- Keeps four finger lines in their lanes in a prosthetic forearm, between the rear motors and the front ones.
- Sits on a post 9 mm wide across the arm and 7 mm long. Datum: middle of the post's top.
- One 2.9 × 9.5 mm pan-head screw goes down into the post at the datum.
- Lines of 0.8 mm braid run lengthwise, 2.5 mm above the datum, at 7 and 26 mm to each side.
- The two that close a finger pull up to 83 N, but all four turn by only about 1° here.
- A pulley turns 7.6 mm ahead of the datum. The cover's inside is 23 mm above.
- Make 30 a year, for indoor use.

With so little turn in the lines, an eye feels at most about 83 N × 0.017 = 1.4 N. The bar only has to stay put, so one screw will do, provided that it can't swing. A notch 9.2 mm wide and 2 mm deep drops over the post and stops that.

The bar is 6 mm thick and 9 mm high, which leaves 3 mm of plastic above and below each 3 mm eye and stays 4.6 mm clear of the pulley. It is 76 mm wide. At the middle it swells to a 9 mm round, since the screw head's 6.2 mm counterbore would otherwise break out through the sides.

I print it in ABS on its top edge, with the notch upward. The eyes then lie flat and come out rough, so they are drilled smooth for the braid. Both ends are flared.

The model, in CadQuery:

```python
"""Middle tendon guide, drawn where it sits in the arm.

The brief's datum, the middle of the post's top, is at x = 223.75, y = 12, z = 21.
x runs back toward the elbow, y across the arm and z up.
"""

import cadquery as cq

SEAT = 0.2  # between printed faces that are pushed or glued together
SCREW_HEAD = 5.5
CLEAR_D = 3.2
GROOVE_Z = 16.5
BED_Y = 12
FRONT_ROW_X = 192
REAR_ROW_X = 255.5
REAR_RISE = 7
POST_X, POST_W = (FRONT_ROW_X + REAR_ROW_X) / 2, 9
GUIDE_T = 6
GUIDE_TOP = 28
GUIDE_HOLE_D = 3
BAR_W, BAR_FOOT, BAR_NOTCH = 76, 19, 2
BAR_HOLES = {"index": (7, 26), "ring": (-26, -7)}
BAR_SCREW = cq.Plane(origin=(POST_X, BED_Y, BAR_FOOT + BAR_NOTCH + 3.5))


def line_eye(x0, x1, y, z):
    """A tendon's hole through a guide, flared at both ends."""
    r = GUIDE_HOLE_D / 2
    return (
        cq.Workplane("XY")
        .polyline([(x0, 0), (x1, 0), (x1, r + 0.3), (x1 - 0.6, r), (x0 + 0.6, r), (x0, r + 0.3)])
        .close()
        .revolve(360, (0, 0), (1, 0))
        .translate((0, y, z))
    )


notch = cq.Workplane("XY", origin=(POST_X, BED_Y, BAR_FOOT)).box(2 * GUIDE_T, POST_W + SEAT, 2 * BAR_NOTCH)
post = (
    cq.Workplane("XY", origin=(POST_X, BED_Y, BAR_FOOT + BAR_NOTCH))
    .circle(POST_W / 2)
    .extrude(GUIDE_TOP - BAR_FOOT - BAR_NOTCH)
)

bar = (
    cq.Workplane("XY", origin=(POST_X, BED_Y, BAR_FOOT))
    .box(GUIDE_T, BAR_W, GUIDE_TOP - BAR_FOOT, centered=(True, True, False))
    .edges("|X")
    .fillet(2.5)
    .cut(notch)
    .union(post)
    .faces(">Z")
    .workplane(origin=(POST_X, BED_Y, GUIDE_TOP))
    .cboreHole(CLEAR_D, SCREW_HEAD + 0.7, GUIDE_TOP - BAR_SCREW.origin.z)
)
for holes in BAR_HOLES.values():
    for y in holes:
        bar = bar.cut(line_eye(POST_X - GUIDE_T / 2, POST_X + GUIDE_T / 2, BED_Y + y, REAR_RISE + GROOVE_Z))

result = bar
```
